Two identical legs hold a supply shelf above a station's base plate, while a feed unit moves close by.

Datum: the base plate's top face, straight below the shelf's outer edge; x runs inward.

- Shelf: underside at height 161 mm, from x = 0 to 98, held by screws from above.
- Base plate: 15 mm aluminium, free from x = 0 to 46, screwed from below.
- Feed unit: fills the room from x = 46 inward up to height 103 and partly overlaps the leg's plane, so it must not be touched.
- Each leg carries 20 N of weight, centred at x = 53. The tray's cylinder also kicks with up to 95 N a leg, square to x, at shelf height.
- A place for one cable clip with an M4 screw.
- 48 a year, for indoor machines.

The feed unit leaves a strip to stand in and a space to reach over, so the leg is shaped like a flag. The shin is 42 mm wide and clears the unit by 4 mm. The head reaches 93 mm in under the shelf, with its lower edge at height 109 to 117, at least 6 mm above the unit.

The cylinder's kick bends the leg across its thickness. Even as a free cantilever, 95 N x 161 mm = 15 N m on 42 x 12² / 6 = 1,008 mm³ gives 15 MPa. With the shelf tying both tops together, the movement is about 0.08 mm.

It is milled from 12 mm 6061-T6, thick enough for M5 threads in the edges: two in the foot, two in the head, spread 74 mm apart to steady the shelf. An M4 hole halfway up takes the clip. The inside corner has a 6 mm radius.

The model, in CadQuery:

```python
"""Shelf leg. The brief's datum lies at x = 268, z = 15 here, and the brief's x runs toward -x; z is up."""

import math
import cadquery as cq

Z = cq.Vector(0, 0, 1)
PITCH = {3: 0.5, 4: 0.7, 5: 0.8, 6: 1, 8: 1.25, 10: 1.5}
TAP_DRILL = {3: 2.5, 4: 3.3, 5: 4.2, 6: 5, 8: 6.8, 10: 8.5}
SCREW_LENGTHS = (6, 8, 10, 12, 16, 20, 25, 30, 35, 40)


class Span:
    """The room of a piece in the frame of its unit: from and to along x, y and z."""

    def __init__(self, x, y, z):
        (self.x0, self.x1), (self.y0, self.y1), (self.z0, self.z1) = x, y, z
        self.ym = sum(y) / 2
        self.dx, self.dy, self.dz = (high - low for low, high in (x, y, z))


def beyond(face, thickness):
    return tuple(sorted((face, face + thickness)))


class Screws:
    """A screwed joint. Its points lie in the face between the pieces, and way leads from there to the heads."""

    def __init__(self, d, length, way, points, thick, sink):
        self.d, self.length, self.way = d, length, way
        self.points, self.thick, self.sink = points, thick, sink

    @property
    def bite(self):
        return self.length - self.thick + self.sink


def screws(d, way, thick, points, sink=None, bite=None):
    """The longest stock screw that enters no further than bite; its head lies flush unless sink is given."""
    sink = d + 0.5 if sink is None else sink
    length = max(n for n in SCREW_LENGTHS if n <= thick - sink + (bite or 2.3 * d))
    return Screws(d, length, way, points, thick, sink)


BASE = Span((-84, 285), (-556, -235), (0, 15))
CLIP_HOLE_D = 4
LEG_CLIP_HOLE = (247, 90)
SHELF = Span((170, 268), (BASE.y0, -192), (176, 188))
SHELF_LEG = Span((175, SHELF.x1), beyond(BASE.y0, 12), (BASE.z1, SHELF.z0))
LEG_SHIN_X = 226
LEG_KNEE_Z = 132
LEG_FEET = screws(5, -Z, BASE.dz, [(x, SHELF_LEG.ym + 0.5, BASE.z1) for x in (236, 258)])
LEG_TOPS = screws(5, Z, SHELF.dz, [(x, SHELF_LEG.ym + 0.5, SHELF.z0) for x in (184, 258)])


def drilled(body, points, way, d, depth):
    for p in points:
        seat = cq.Plane(origin=p, xDir=(1, 0, 0), normal=way)
        body = body.cut(cq.Workplane(seat).circle(d / 2).extrude(depth))
    return body


def thread_depth(joint):
    return math.ceil(joint.bite + 1.5 * PITCH[joint.d])


def drill_depth(joint):
    return thread_depth(joint) + math.ceil(2 * PITCH[joint.d])


def tapped(body, *joints):
    """The threads of these joints, blind with the drill's run-out."""
    for j in joints:
        body = drilled(body, j.points, -j.way, j.d, thread_depth(j))
        body = drilled(body, j.points, -j.way, TAP_DRILL[j.d], drill_depth(j))
    return body


s = SHELF_LEG
leg = (
    cq.Workplane("XZ", origin=(0, s.y0, 0))
    .polyline([(LEG_SHIN_X, s.z0), (s.x1, s.z0), (s.x1, s.z1), (s.x0, s.z1), (s.x0, LEG_KNEE_Z), (LEG_SHIN_X, LEG_KNEE_Z - 8)])
    .close()
    .extrude(-s.dy)
    .edges(cq.selectors.NearestToPointSelector((LEG_SHIN_X, s.ym, LEG_KNEE_Z - 8)))
    .fillet(6)
)
leg = leg.cut(
    cq.Workplane("XZ", origin=(0, s.y0, 0))
    .center(*LEG_CLIP_HOLE)
    .circle(CLIP_HOLE_D / 2)
    .extrude(-s.dy)
)
leg = tapped(leg, LEG_FEET, LEG_TOPS)

result = leg
```
